The head of an underwater gripper carries two jaws that are worked by a push rod.
- Datum: its mounting face, on a 56 mm flange with eight M4 threads at 22.3 mm radius, in pairs 18° to each side of four square directions. A round cover, 30 mm across, stands 2 mm proud in the middle.
- Jaw pivot: a 10 mm sleeve across the axis at 86 mm. The jaws overlap there and are 15 mm thick together.
- The rod's crosshead, 14.3 mm round, carries a 10 mm cross pin that travels from 28 to 51.9 mm. The travel must end positively at 28.
- Links run on both sides, from 15 mm off the middle plane.
- Loads: 2,400 N along the rod; 200 N sideways at the pivot, or 98 N at 156 mm.
- Sea water; 12 a year.

Jaws and links leave a space between 7.5 and 15 mm from the middle plane on each side. I fill it with two cheeks, each 7 mm thick, 15.4 mm apart. They grow from a 12 mm flange, so the head is one piece: turned from 6061 bar, then milled from four sides and anodised.

The cheeks are up to 26 mm wide and rounded about the pivot, whose hole is reamed through both in one pass. A slot 10.2 mm wide lets the cross pin travel. Its rear end is the stop at full opening.

The slot is also the weakest section. If each cheek takes half the side load, bending there is just under 60 MPa. The rod's pull adds about 11, far below yield. A 3.3 mm radius eases the root between the cheeks. A shallow recess clears the cover, and eight 4.5 mm holes take the screws.

The model, in FreeCAD:

```python
"""Head. The mounting face lies at z = 466; Z runs on toward the jaws, and the pivot lies along Y."""

import FreeCAD as App
import Part
from FreeCAD import Vector
from math import cos, radians, sin

SIDES = (-1, 1)
CLEAR = {2.5: 2.9, 3: 3.4, 4: 4.5, 5: 5.5, 6: 6.6, 8: 9}
ARM_SCREW_R = 22.3
FLANGE_D = 56
HEAD_AT = 466
HEAD_FLANGE = 12
HEAD_SCREW_SPREAD = 18
HEAD_BLANK_D = 36
CORNER_R = 3.3
HEAD_BORE = 15
GLAND_D = 30
GLAND_T = 4
PIVOT_AT = 552
CROSS_AT = 514
ROD_OUT, ROD_IN, OVERTRAVEL = 3.88, 20, 1.5  # the tips meet at one end of the stroke and stand about 120 apart at the other
CHEEK_IN = 7.7
CHEEK_OUT = 14.7
CHEEK_W = 26
CHEEK_ROOT_R = 4
PIVOT_D = 10


def polar(r, angle):
    return r * cos(radians(angle)), r * sin(radians(angle))


def arc(x, z, r, start, end):
    """Three points on an arc in the XZ plane."""
    points = []
    for angle in (start, (start + end) / 2, end):
        dx, dz = polar(r, angle)
        points.append(Vector(x + dx, 0, z + dz))
    return points


def outline(runs):
    """A face through single points and three-point arcs, joined by lines."""
    edges = []
    for run, after in zip(runs, runs[1:] + runs[:1]):
        if len(run) == 3:
            edges.append(Part.Arc(*run).toShape())
        edges.append(Part.LineSegment(run[-1], after[0]).toShape())
    return Part.Face(Part.Wire(edges))


def extrude_both(face, amount):
    """Extrudes a face in the XZ plane by the amount each way."""
    return face.translated(Vector(0, -amount, 0)).extrude(Vector(0, 2 * amount, 0))


HEAD_ANGLES = [90 * k + s * HEAD_SCREW_SPREAD for k in range(4) for s in SIDES]
HEAD_END, HEAD_RECESS, HEAD_BORE_END = PIVOT_AT + CHEEK_W / 2 + 1, HEAD_AT + GLAND_T / 2 + 0.5, HEAD_AT + HEAD_FLANGE + 4

root = HEAD_AT + HEAD_FLANGE

# Half section (radius, z), with the chamfers drawn in
HEAD_BLANK = [(GLAND_D / 2, HEAD_AT + 0.3), (GLAND_D / 2 + 0.3, HEAD_AT),
              (FLANGE_D / 2 - 0.3, HEAD_AT), (FLANGE_D / 2, HEAD_AT + 0.3),
              (FLANGE_D / 2, root - 1), (FLANGE_D / 2 - 1, root), (HEAD_BLANK_D / 2, root),
              (HEAD_BLANK_D / 2, HEAD_END), (0, HEAD_END), (0, HEAD_BORE_END), (HEAD_BORE / 2, HEAD_BORE_END),
              (HEAD_BORE / 2, HEAD_RECESS), (GLAND_D / 2, HEAD_RECESS)]
head = outline([[Vector(r, 0, z)] for r, z in HEAD_BLANK]).revolve(Vector(0, 0, 0), Vector(0, 0, 1), 360)

# Cheeks, rounded about the pivot
cheek_x, cheek_z = CHEEK_W / 2 + CHEEK_ROOT_R, root + CHEEK_ROOT_R
cheeks = outline([
    [Vector(-FLANGE_D, 0, HEAD_AT)],
    [Vector(FLANGE_D, 0, HEAD_AT)],
    [Vector(FLANGE_D, 0, root)],
    arc(cheek_x, cheek_z, CHEEK_ROOT_R, 270, 180),
    arc(0, PIVOT_AT, CHEEK_W / 2, 0, 180),
    arc(-cheek_x, cheek_z, CHEEK_ROOT_R, 0, -90),
    [Vector(-FLANGE_D, 0, root)],
])
head = head.common(extrude_both(cheeks, FLANGE_D))

# Flats outside the cheeks
for y in (CHEEK_OUT, -CHEEK_OUT - FLANGE_D):
    head = head.cut(Part.makeBox(FLANGE_D, FLANGE_D, HEAD_END - root, Vector(-FLANGE_D / 2, y, root)))

# Gap between the cheeks
gap = Part.makeBox(FLANGE_D, 2 * CHEEK_IN, HEAD_END - root, Vector(-FLANGE_D / 2, -CHEEK_IN, root))
gap_corners = [e for e in gap.Edges if e.BoundBox.XLength > 1 and abs(e.CenterOfMass.z - root) < 1e-3]
head = head.cut(gap.makeFillet(CORNER_R, gap_corners))

# Slot for the cross pin
slot_at = CROSS_AT + (ROD_OUT + OVERTRAVEL - ROD_IN) / 2
slot_half = (ROD_OUT + OVERTRAVEL + ROD_IN - 0.2) / 2
slot_r = (PIVOT_D + 0.2) / 2
slot = outline([arc(0, slot_at + slot_half, slot_r, 0, 180), arc(0, slot_at - slot_half, slot_r, 180, 360)])
head = head.cut(extrude_both(slot, FLANGE_D))

# Screw holes and pivot bore
holes = [Part.makeCylinder(CLEAR[4] / 2, HEAD_FLANGE, Vector(*polar(ARM_SCREW_R, a), HEAD_AT)) for a in HEAD_ANGLES]
holes.append(Part.makeCylinder(PIVOT_D / 2, 2 * CHEEK_OUT, Vector(0, -CHEEK_OUT, PIVOT_AT), Vector(0, 1, 0)))
head = head.cut(holes)

result = head.removeSplitter()
Part.show(result)
```
